- Four of these stand at the corners of a delivery robot's cargo space and carry two shelves and a head deck. The same part should serve all corners.
- Datum: the middle of the foot, on a 4 mm steel deck.
- Below: a 5.5 mm hole on the axis and a 3.2 mm hole offset 4.5 mm to the right and 4.5 mm to the rear.
- Above: a 3 mm aluminium deck, its underside 544 mm up, with a 5.5 mm hole on the axis.
- Shelves: their steel flanges lie against the side that faces the robot's middle, 7.5 mm from the axis, with 4.5 mm holes 57 and 358 mm up.
- Outward, the body shell leaves 11 mm from the axis, but only about 8.5 mm behind its light band, from 315 to 341 mm up. A pad 328 mm up bears on this part, 7.5 mm from the axis.
- Load: a guest pushes the upper body with 150 N; a quarter, about 38 N, reaches the top of each.
- Quantity: 4,000 a year.

The neighbours ask for a straight column with flat sides, so I saw it from 15 mm square extruded 6063-T6 and drill and tap it in a jig. It needs no mould and no milling.

Taken as a free cantilever, it is weakest at the lower shelf's thread, 57 mm up, where the push bends it with 38 × 487 = 18,500 N mm. Less the 4 mm hole, the section has a modulus of 11 × 15² / 6 = 412 mm³, so the stress is 45 MPa, low for this alloy.

Both ends have M5 threads, 16 mm deep. One screw alone would let the post turn, so a 3 mm dowel in the foot squares it to the deck. The dowel hole keeps 1.5 mm of metal to the outside.

The shelf threads are M4 and run right through. A screw can enter from either side, so one part fits left and right. A third such thread sits 328 mm up, though no screw uses it yet. Anodising finishes it.

The model, in build123d:

```python
"""Post."""

from build123d import *

UP = (0, 0, 1)
DOWN = (0, 0, -1)
RIGHT = (1, 0, 0)
ON_FLOOR = (Align.CENTER, Align.CENTER, Align.MIN)
CUT = Mode.SUBTRACT
BAND_Z = 672
LOWER_SILL = 388
UPPER_SILL = 689
POST_PIN = (3, 14)
BOTTOM_Z = 100
BOTTOM_T = 6
PILLAR_H = 164
TOP_T = 4
SPACER_H = 66
CARGO_T = 4
FLOOR_Z = BOTTOM_Z + BOTTOM_T
TOP_Z = FLOOR_Z + PILLAR_H
TOP_FACE = TOP_Z + TOP_T
CARGO_Z = TOP_FACE + SPACER_H
CARGO_FACE = CARGO_Z + CARGO_T
END_THREAD = 16
POST_W = 15
POST_H = 544
POST_PIN_OFF = 4.5
POST_PIN_OUT = 3.5
POST_PIN_DEEP = POST_PIN[1] - POST_PIN_OUT + 1
DECK_SCREW_UP = 13


def along(at, way):
    return Plane(origin=at, z_dir=way).location


def boss(at, way, d, length, taper=0.0, mode=Mode.ADD):
    """A round boss that starts with d and gains taper on its radius for each millimetre."""
    with Locations(along(at, way)):
        if taper:
            Cone(d / 2, d / 2 + taper * length, length, align=ON_FLOOR, mode=mode)
        else:
            Cylinder(d / 2, length, align=ON_FLOOR, mode=mode)


def bore(at, way, d, depth, taper=0.0):
    boss(at, way, d, depth, taper, CUT)


COARSE = {3: 0.5, 4: 0.7, 5: 0.8, 6: 1, 12: 1.75}  # ISO 261


def drilled_depth(d, thread):
    return thread + 3 * COARSE[d]


def tapped(at, way, d, thread):
    """A blind thread with its deeper core hole."""
    bore(at, way, d, thread)
    bore(at, way, d - COARSE[d], drilled_depth(d, thread))


def pin_hole(at, way, d, depth):
    """A blind reamed hole with the drill's point."""
    bore(at, way, d, depth)
    bore(Vector(at) + Vector(way) * depth, way, d, 0.28 * d, -1.66)


def tapped_ends(length, d):
    tapped((0, 0, 0), UP, d, END_THREAD)
    tapped((0, 0, length), DOWN, d, END_THREAD)


POST_THREAD_ZS = [z - CARGO_FACE for z in (LOWER_SILL + DECK_SCREW_UP, BAND_Z, UPPER_SILL + DECK_SCREW_UP)]

with BuildPart() as post:
    Box(POST_W, POST_W, POST_H, align=ON_FLOOR)
    tapped_ends(POST_H, 5)
    pin_hole((POST_PIN_OFF, POST_PIN_OFF, 0), UP, POST_PIN[0], POST_PIN_DEEP)  # its dowel squares it to the deck
    for z in POST_THREAD_ZS:
        bore((-POST_W / 2, 0, z), RIGHT, 4, POST_W)

result = post.part
```
